The lid of a grill basket has eight parallel 2 mm bars that press on the food, and two of these pieces tie them together from below, 100,000 a year. From the centre of the lid's frame, the bars' middles are at z = -1.95 mm and at y from -49.2 to 44.5 mm, and the frame's long sides are 2.5 mm stainless wire at y = ±64.2 mm and z = 0. The ties must also join those sides, yet nothing may stand out beyond the frame, because the basket's wall passes it with as little as 1.3 mm to spare, and the lid carries 10 N of food in 230 °C air and fat.

The bars lie under the frame and the tie lies under the bars, so its middle is at z = -3.65 mm with 0.3 mm of weld sink, too low to touch the frame. Running it straight out below the frame would put its ends where the wall passes.

So I bend both ends up by 18°, from y = ±53 mm, and let them butt against the inside of the frame. They sink 0.2 mm into it as T-welds, and nothing reaches past the frame. The bends start outside the last bar, so all eight crossings are on a straight, level run.

The wire is 304, 2 mm, the same metal as the bars and frame, which resistance welding wants. It is straightened and cut, and its ends are set up with a 3 mm radius to the middle of the wire. A 0.3 mm chamfer on each tip gives the T-weld a smaller face to start on.

The model, in CadQuery:

```python
"""Lid cross wire, drawn along X, which is the lid's y; z = 0 is the middle of its level run, 3.65 mm below the middle of the lid's frame."""

from math import atan2, cos, hypot, sin, tan
import cadquery as cq

FRAME_D = 2.5  # rim and lid frame
WIRE_D = 2  # floor, walls and the lid's grid
SETDOWN = 0.3  # resistance welding melts crossed pieces this far into each other; they are drawn overlapping
TEE_SETDOWN = 0.2  # the same for a wire's end on another's side
BEND_R = 3  # all bend radii are to the middle of the wire
END_CHAMFER = 0.3
LID_Y = 64.2
TIE_BEND_Y = 53
GRID_Z = -(FRAME_D + WIRE_D) / 2 + SETDOWN
TIE_Z = GRID_Z - WIRE_D + SETDOWN

TIE_RUN = LID_Y - TIE_BEND_Y
TIE_SLOPE = atan2(-TIE_Z, TIE_RUN)  # its ends rise and are T-welded inside the frame, where they clear the basket's wall
TIE_END = hypot(TIE_Z, TIE_RUN) - FRAME_D / 2 + TEE_SETDOWN

end_x = TIE_BEND_Y + TIE_END * cos(TIE_SLOPE)
end_z = TIE_END * sin(TIE_SLOPE)
setback = BEND_R * tan(TIE_SLOPE / 2)  # from a corner to where its bend starts
bend_x = TIE_BEND_Y + setback * cos(TIE_SLOPE)
bend_z = setback * sin(TIE_SLOPE)

path = (
    cq.Workplane("XZ")
    .moveTo(-end_x, end_z)
    .lineTo(-bend_x, bend_z)
    .tangentArcPoint((-TIE_BEND_Y + setback, 0), relative=False)
    .lineTo(TIE_BEND_Y - setback, 0)
    .tangentArcPoint((bend_x, bend_z), relative=False)
    .lineTo(end_x, end_z)
)

wire_end = cq.Plane(
    origin=(-end_x, 0, end_z),
    xDir=(0, 1, 0),
    normal=(cos(TIE_SLOPE), 0, -sin(TIE_SLOPE)),
)

result = (
    cq.Workplane(wire_end)
    .circle(WIRE_D / 2)
    .sweep(path)
    .faces("%PLANE")
    .edges()
    .chamfer(END_CHAMFER)
)
```
